Between the forearm's two tines a wrist swings ±135° and carries the drive that rolls the tool. Design its body. Sizes in mm from the swing axis and the middle plane.

- Tines: inner faces 74 apart, but 68 at the bosses round the axis, which are 72 across; the fork's root is 73 behind the axis.
- Right: reducer output, face at 29.5, pilot 31, ten M3 threads on a 24 circle. Around it the reducer's fixed nose, 42.5 across, reaches in to 32.
- Left: ball bearing, 42 outside, from 26 to 33. The tool drive's leads come in through it, in a sleeve that turns with the wrist. The sleeve's flange, 42 across and 1.5 thick, and a 1 mm wave washer lie behind the bearing; its 36 mm spigot has two flats 34 apart.
- Below: the roll drive, fitted from underneath. Its motor is 40 square and reaches 18 above the axis. Its reducer is 55 across and, with the motor's adapter, reaches 17 up from the ring. A 71 ring closes it, 61 below the axis, with six M2.5 screws on a 63.5 circle and a 3 mm pin.
- Mastering, with the tool pointing down: a 4 mm pin comes through the left tine, 22.6 behind the axis and 22.6 above it. A 3 mm notch at the front of the barrel's lower edge meets one in the ring.
- Swing torque: 19 N m at peak.
- 300 a year, with at most 4,000 dollars of tooling.

Everything here is packed round a motor that crosses the swing axis. The body is a thin shell, sand cast in A356 on one core.

A drum of 39 mm radius and 66 mm width leaves 1 mm to each tine's boss. The room inside is 43 mm square, 1.5 mm clear of the motor on every side. Below it a 71 mm barrel is bored to 55 mm for the reducer. The remaining 8 mm wall holds the M2.5 threads. The barrel's edge swings at √(35.5² + 61²) = 70.6 mm, inside the fork's 73. The barrel leaves (74 − 71) / 2 = 1.5 mm to each tine, and starts 40 mm from the axis, outside the bosses' 36 mm radius.

The reducer's output bolts to a 5 mm wall on the right. Its screws go in from the left, through the bearing's opening, before the motor is fitted: their heads span 29.5 mm and the opening is 34 mm at its narrowest. Each carries 19 / (10 × 0.012) = 158 N. A 12 mm reamed hole in that wall is the datum for machining the opposite side.

The model, in FreeCAD:

```python
"""Wrist body."""

import math

import FreeCAD as App
import Part
from FreeCAD import Vector

CORE_R = 3
LEAD_IN = 0.5
JOINT_GAP = 1
DOWEL_UNDER = 0.02
TINE_SEAT_Y = 41
WRIST_R, WRIST_Y, WRIST_X, WRIST_WAIST_Y, WRIST_CORNER, WRIST_BLEND, BARREL_EDGE = 39, 33, 27, 28, 11, 4, 1.5
BARREL_D = 71
BARREL_CONE_A = 40
BARREL_A0 = 44
BARREL_A1 = 61
RING_SCREW_PCD = 63.5
ADAPTER_T = 6
J6_DOWEL, J6_DOWEL_AT = (3, 10), (-RING_SCREW_PCD / 2, 0)  # clocks the ring on the wrist
WRIST_ROOM, WRIST_SHELL, WRIST_WALL_T, WRIST_FACE_D, WRIST_DATUM_D = 43, 4, 5, 33, 12
ZERO_PIN, ZERO_AT = 4, (32, 135)  # radius and angle
NOTCH = (3, 2, 4)

CUP_D = 55
CUP_FLANGE = 11
CUP_NOSE_D = 42.5
CUP_NOSE = 9
CUP_OUT_D = 31
CUP_OUT = 2.5
CUP_OUT_PCD = 24
CUP_OUT_SCREWS = 10
# The left side of a forked joint: a thin ball bearing on a hollow stub axle
SUPPORT = {"outside": 42, "width": 7, "shoulder_d": 38}
WAVE_T = 1
SLEEVE_FLANGE = 1.5
SLEEVE_FLATS = 34
SLEEVE_Y = WRIST_Y - SUPPORT["width"] - WAVE_T - SLEEVE_FLANGE
WAY = {"y": Vector(0, 1, 0), "z": Vector(0, 0, 1)}
PITCH = {2.5: 0.45}
TAP_DRILL = {2.5: 2.05}
CLEAR = {3: 3.4}
DRILL_POINT = 140


def point(axis, level, at):
    """Positions across y are given in (x, z), across z in (x, y)."""
    return Vector(at[0], level, at[1]) if axis == "y" else Vector(at[0], at[1], level)


def polar(r, angle):
    return r * math.cos(math.radians(angle)), r * math.sin(math.radians(angle))


def circle_of(pcd, count):
    """A bolt circle; its holes straddle the first axis."""
    return [polar(pcd / 2, 180 / count + 360 * k / count) for k in range(count)]


def rise(length, angle):
    return length * math.tan(math.radians(angle))


def rod(axis, d, a, b):
    """A cylinder about an axis, from level a up to level b."""
    return Part.makeCylinder(d / 2, b - a, point(axis, a, (0, 0)), WAY[axis])


def near(a, b, within=0.01):
    return abs(a - b) < within


def drill(part, axis, level, way, at, kind, d, depth, through=False):
    """Holes that enter the face at level along way * axis. kind: drill, tap or ream."""
    inward = WAY[axis] * way
    tools = []
    for a in at:
        mouth = point(axis, level, a)
        start = mouth - inward * 0.5
        if through:
            tools.append(Part.makeCylinder(d / 2, depth + 1, start, inward))
            continue
        pilot = (TAP_DRILL[d] if kind == "tap" else round(d - 0.2, 1)) / 2
        further = 2 * PITCH[d] if kind == "tap" else 1
        hole = Part.makeCylinder(d / 2, depth + 0.5, start, inward)
        tools.append(hole.multiFuse([
            Part.makeCylinder(pilot, further, mouth + inward * depth, inward),
            Part.makeCone(pilot, 0, rise(pilot, 90 - DRILL_POINT / 2), mouth + inward * (depth + further), inward)]))
    for tool in tools:
        part = part.cut(tool)
    return part


def bore(part, axis, level, way, d, depth, fit=False):
    """A machined round recess or bore. fit: bored to H7, with a lead-in."""
    inward = WAY[axis] * way
    mouth = point(axis, level, (0, 0))
    if not fit:
        return part.cut(Part.makeCylinder(d / 2, depth, mouth, inward))
    lead = Part.makeCone(d / 2 + LEAD_IN, d / 2, LEAD_IN, mouth, inward)
    return part.cut(lead.fuse(Part.makeCylinder(d / 2, depth - LEAD_IN, mouth + inward * LEAD_IN, inward)))


J5_OUT_Y = TINE_SEAT_Y - CUP_NOSE - CUP_OUT
J6_BORE_L, J5_RECESS_Y = CUP_FLANGE + ADAPTER_T + 0.5, TINE_SEAT_Y - CUP_NOSE - JOINT_GAP


def sleeve_window():
    """The opening in the shoulder behind the J5 bearing, with its two flats"""
    y = WRIST_ROOM / 2 - 0.5
    r, flat, corner = SUPPORT["shoulder_d"] / 2, SLEEVE_FLATS / 2, 6.5
    cx = flat - corner
    cz = math.sqrt((r - corner) ** 2 - cx ** 2)
    angle = math.degrees(math.atan2(cz, cx))
    qx, qz = polar(r, angle)
    mx, mz = polar(corner, angle / 2)
    mx, mz = cx + mx, cz + mz
    edges = [
        Part.Arc(Vector(qx, y, qz), Vector(0, y, r), Vector(-qx, y, qz)),
        Part.Arc(Vector(-qx, y, qz), Vector(-mx, y, mz), Vector(-flat, y, cz)),
        Part.LineSegment(Vector(-flat, y, cz), Vector(-flat, y, -cz)),
        Part.Arc(Vector(-flat, y, -cz), Vector(-mx, y, -mz), Vector(-qx, y, -qz)),
        Part.Arc(Vector(-qx, y, -qz), Vector(0, y, -r), Vector(qx, y, -qz)),
        Part.Arc(Vector(qx, y, -qz), Vector(mx, y, -mz), Vector(flat, y, -cz)),
        Part.LineSegment(Vector(flat, y, -cz), Vector(flat, y, cz)),
        Part.Arc(Vector(flat, y, cz), Vector(mx, y, mz), Vector(qx, y, qz)),
    ]
    return Part.Face(Part.Wire([e.toShape() for e in edges])).extrude(Vector(0, SLEEVE_Y - y, 0))


def barrel_mark():
    """A zero mark in the round edge of the barrel"""
    width, deep, length = NOTCH
    z, r = -BARREL_A1, width / 2
    x0 = BARREL_D / 2 - deep + r
    x1 = x0 + 4
    edges = [
        Part.LineSegment(Vector(x1, -r, z), Vector(x1, r, z)),
        Part.LineSegment(Vector(x1, r, z), Vector(x0, r, z)),
        Part.Arc(Vector(x0, r, z), Vector(x0 - r, 0, z), Vector(x0, -r, z)),
        Part.LineSegment(Vector(x0, -r, z), Vector(x1, -r, z)),
    ]
    return Part.Face(Part.Wire([e.toShape() for e in edges])).extrude(Vector(0, 0, length))


def wrist_skin():
    side = WRIST_WAIST_Y - rise(WRIST_X, 2)  # the waist's flat faces fall by 2 degrees
    bottom = -BARREL_A0 - 1
    corners = [(0, -WRIST_WAIST_Y), (WRIST_X, -side), (WRIST_X, side),
               (0, WRIST_WAIST_Y), (-WRIST_X, side), (-WRIST_X, -side)]
    outline = [Vector(x, y, bottom) for x, y in corners]
    waist = Part.Face(Part.makePolygon(outline + outline[:1])).extrude(Vector(0, 0, -bottom))
    waist = waist.makeFillet(WRIST_CORNER, [e for e in waist.Edges if near(e.CenterOfMass.z, bottom / 2)
                                            and near(abs(e.CenterOfMass.x), WRIST_X)])
    skin = rod("y", 2 * WRIST_R, -WRIST_Y, WRIST_Y).fuse(waist).removeSplitter()
    # Where the waist meets the drum
    skin = skin.makeFillet(WRIST_BLEND, [e for e in skin.Edges if all(
        near(math.hypot(v.X, v.Z), WRIST_R) and abs(v.Y) < WRIST_Y - 1 for v in e.Vertexes)])

    barrel = rod("z", BARREL_D, -BARREL_A1, -BARREL_A0).fuse(
        Part.makeCone(BARREL_D / 2, WRIST_X - 1, BARREL_A0 - BARREL_CONE_A, Vector(0, 0, -BARREL_A0)))
    barrel = barrel.makeFillet(BARREL_EDGE, [e for e in barrel.Edges if near(e.CenterOfMass.z, -BARREL_A0)])
    return skin.fuse(barrel).removeSplitter()


def wrist_room():
    half, bottom = WRIST_ROOM / 2, -BARREL_A1 - 10
    drum = rod("y", 2 * (WRIST_R - WRIST_SHELL), -half, half)
    drum = drum.makeFillet(CORE_R, [e for e in drum.Edges if near(abs(e.CenterOfMass.y), half)])
    shaft = Part.makeBox(WRIST_ROOM, WRIST_ROOM, -bottom, Vector(-half, -half, bottom))
    shaft = shaft.makeFillet(7, [e for e in shaft.Edges if near(e.CenterOfMass.z, bottom / 2)])
    # The J6 seat is cored round, so that the barrel is cast with an even wall
    floor = J6_BORE_L - BARREL_A1 - 2
    core = rod("z", CUP_D - 4, bottom, floor)
    core = core.makeFillet(CORE_R, [e for e in core.Edges if near(e.CenterOfMass.z, floor)])
    room = drum.fuse(shaft).removeSplitter()
    room = room.fuse(core).removeSplitter()
    return room.fuse(rod("y", SLEEVE_FLATS - 4, 0, WRIST_Y + 10)).removeSplitter()


p = wrist_skin().cut(wrist_room())

# J5 recess, J5 pilot, bearing, screw face and J6
p = bore(p, "y", -WRIST_Y, 1, CUP_NOSE_D + 2, WRIST_Y - J5_RECESS_Y)
p = bore(p, "y", -J5_RECESS_Y, 1, CUP_OUT_D, J5_RECESS_Y - J5_OUT_Y, fit=True)
p = bore(p, "y", WRIST_Y, -1, SUPPORT["outside"], WRIST_Y - SLEEVE_Y, fit=True)
p = bore(p, "y", -WRIST_ROOM / 2, -1, WRIST_FACE_D, J5_OUT_Y - WRIST_WALL_T - WRIST_ROOM / 2)
p = bore(p, "z", -BARREL_A1, 1, CUP_D, J6_BORE_L, fit=True)

p = p.cut(sleeve_window())

# J5 screws, datum, J5 zero, ring dowel and ring screws
p = drill(p, "y", -J5_OUT_Y, 1, circle_of(CUP_OUT_PCD, CUP_OUT_SCREWS), "drill", CLEAR[3], WRIST_WALL_T, True)
p = drill(p, "y", WRIST_WALL_T - J5_OUT_Y, -1, [(0, 0)], "ream", WRIST_DATUM_D, WRIST_WALL_T, True)
p = drill(p, "y", WRIST_Y, -1, [polar(*ZERO_AT)], "ream", ZERO_PIN, 5)
p = drill(p, "z", -BARREL_A1, 1, [J6_DOWEL_AT], "ream", J6_DOWEL[0] - DOWEL_UNDER, J6_DOWEL[1] / 2)
p = drill(p, "z", -BARREL_A1, 1, circle_of(RING_SCREW_PCD, 6), "tap", 2.5, 7)

p = p.cut(barrel_mark())

result = p.removeSplitter()
Part.show(result)
```
